A gripper's piston moves two fingers through a pair of equal cranks, one on each side of the rod. Design the crank. Measure from its pivot, a hardened 2.97 mm shaft.

- Inboard 10.6 mm: a 2 mm pin across the rod, moving ±1.95 mm fore and aft. Both cranks share this pin inside one slot, 3.2 mm high, in the 8 mm rod. The slot's floor is 3.3 mm behind the pin.
- Ahead: a finger pocket, 3.1 mm wide and 4.6 mm high, from 8.0 to 11.1 mm. The finger must travel 3 mm across, with all play taken up.
- The body's slot is 3.2 mm high, with 4.6 mm free behind the pivot and 3.5 mm outboard of it.

Loads reach 64 N at the pin and 78 N at the pocket, 180 cycles a minute, greased. 8,000 a year.

The pin turns the crank by atan(1.95/10.6) = 10.4 degrees each way, so a forward arm of 9 mm gives 2 × 9 × sin 10.4° = 3.26 mm. Play takes 0.1 × 9/10.6 at the fork, 0.1 at the pocket and up to 0.03 × (1 + 9/10.6) at the pivot, 0.24 mm in all, which leaves the finger 3.02 mm.

The crank is 3 thick, but from 6.2 inboard it thins to 1.45, all on one side. One crank turned over then passes its twin in the rod's slot, and a single part serves both sides. The fork's gap is 2.1 for the 2 mm pin.

The front end is a 3 mm round in the 3.1 pocket. Behind it the neck narrows to 2.2; a neck as wide as the round would foul the pocket's mouth at full swing. The arm widens toward the 6 mm hub, which keeps bending near 78 × 1.8 / 2.4 = 58 MPa along it.

At 8,000 a year, this flat stepped shape suits metal injection moulding in 420 stainless. It is hardened, and the bore is ground to 3.

The part in CadQuery (millimetres):

```python
"""Lever. Bell crank about z: the round end points to -x, the fork to -y. The fork is half as thick, so that two levers pass each other."""

import cadquery as cq

LEAD_IN = 0.3
PIVOT_Y = 10.6
SHAFT_HOLE = 3
LEVER_T, LEVER_ARM, HUB_D, TIP_D, ARM_W, NECK_W, NECK_L = 3, 9, 6, 3, 5.6, 2.2, 1.8
FORK_T, FORK_W, FORK_GAP, FORK_PAST, FORK_ROOM = 1.45, 4.4, 2.1, 1.6, 4.4
bore = SHAFT_HOLE

neck = LEVER_ARM - NECK_L
fork_end = PIVOT_Y + FORK_PAST
lever = (
    cq.Workplane("XY", origin=(0, 0, -LEVER_T / 2))
    .circle(HUB_D / 2)
    .extrude(LEVER_T)
    .polyline([(0, ARM_W / 2), (-neck, NECK_W / 2), (-LEVER_ARM, NECK_W / 2), (-LEVER_ARM, -NECK_W / 2),
               (-neck, -NECK_W / 2), (0, -ARM_W / 2)])
    .close()
    .extrude(LEVER_T)
    .moveTo(-LEVER_ARM, 0)
    .circle(TIP_D / 2)
    .extrude(LEVER_T)
    .moveTo(0, -fork_end / 2)
    .rect(FORK_W, fork_end)
    .extrude(LEVER_T)
    .moveTo(0, -fork_end)
    .slot2D(2 * (FORK_PAST + FORK_GAP / 2 + LEAD_IN), FORK_GAP, 90)
    .cutBlind(LEVER_T)
)
lever = lever.edges("|Z").edges("<Y").fillet(0.4)
lever = (
    lever.edges("|Z")
    .edges(cq.selectors.NearestToPointSelector((-FORK_W / 2, -ARM_W / 2, 0)))
    .fillet(1.5)
)
lever = lever.cut(cq.Workplane("XY").circle(bore / 2).extrude(LEVER_T, both=True))

fork_relief = (
    cq.Workplane("XY")
    .box(HUB_D, PIVOT_Y, LEVER_T, centered=(True, False, False))
    .translate((0, FORK_ROOM - 2 * PIVOT_Y, FORK_T - LEVER_T / 2))
)

result = lever.cut(fork_relief)
```
